A robot keeps its position in memory with one AA-size cell, which stands in a window of the connector plate at the back of the base. We want a small cover over that window so that the cell can be changed without opening anything else.

The window is a cross: 60 × 21 mm for the cell, and 28 × 32 for two fingertips. Round it the plate has four M3 threads on a rectangle of 60 × 31, centred on the window. A 1 mm rubber gasket lies between. The next things on the plate are two of its own M4 button heads, 7.6 mm across, 37 mm to either side of the window's centre and 22 mm below it, and a socket whose flange begins 23 mm below that centre.

It must keep out a hose jet and survive cases and trolleys knocking against it. 200 a year.

Only four corner screws press the gasket, and the long sides span 60 mm between them. A thin cover would bow there and leak in the middle. I make it 5 mm thick; stiffness goes with the cube, so it is 4.6 times as stiff as a 3 mm one. That also answers the knocks.

The outline is 69 × 41 mm with 5 mm corners. That gives a sealing land of 4.5 mm beyond the window's ends and finger room, and leaves 2.5 mm to the socket's flange below. The lower corners pass the plate's two screw heads by 1.1 mm, and need their 5 mm radius for that: square ones would hit the heads.

Stainless 304 suits a part that is wet daily and handled with tools. The blank is laser cut, the four 3.4 mm holes are drilled, and tumbling takes off the burrs. It has no recess or lip: a plain plate can go on either way round, which helps when a cell is changed in a dark bar.

The model, in CadQuery:

```python
"""Battery cover. The cell is changed through this hatch, while the connector plate stays shut."""

import cadquery as cq

CLEAR = {3: 3.4, 4: 4.5, 5: 5.5}
BATTERY_COVER, BATTERY_COVER_T, BATTERY_COVER_SCREWS = (69, 41), 5, (60, 31)

result = (
    cq.Workplane("XY")
    .box(*BATTERY_COVER, BATTERY_COVER_T, centered=(True, True, False))
    .edges("|Z")
    .fillet(5)
    .faces(">Z")
    .workplane(origin=(0, 0, BATTERY_COVER_T))
    .rarray(*BATTERY_COVER_SCREWS, 2, 2)
    .hole(CLEAR[3])
)
```
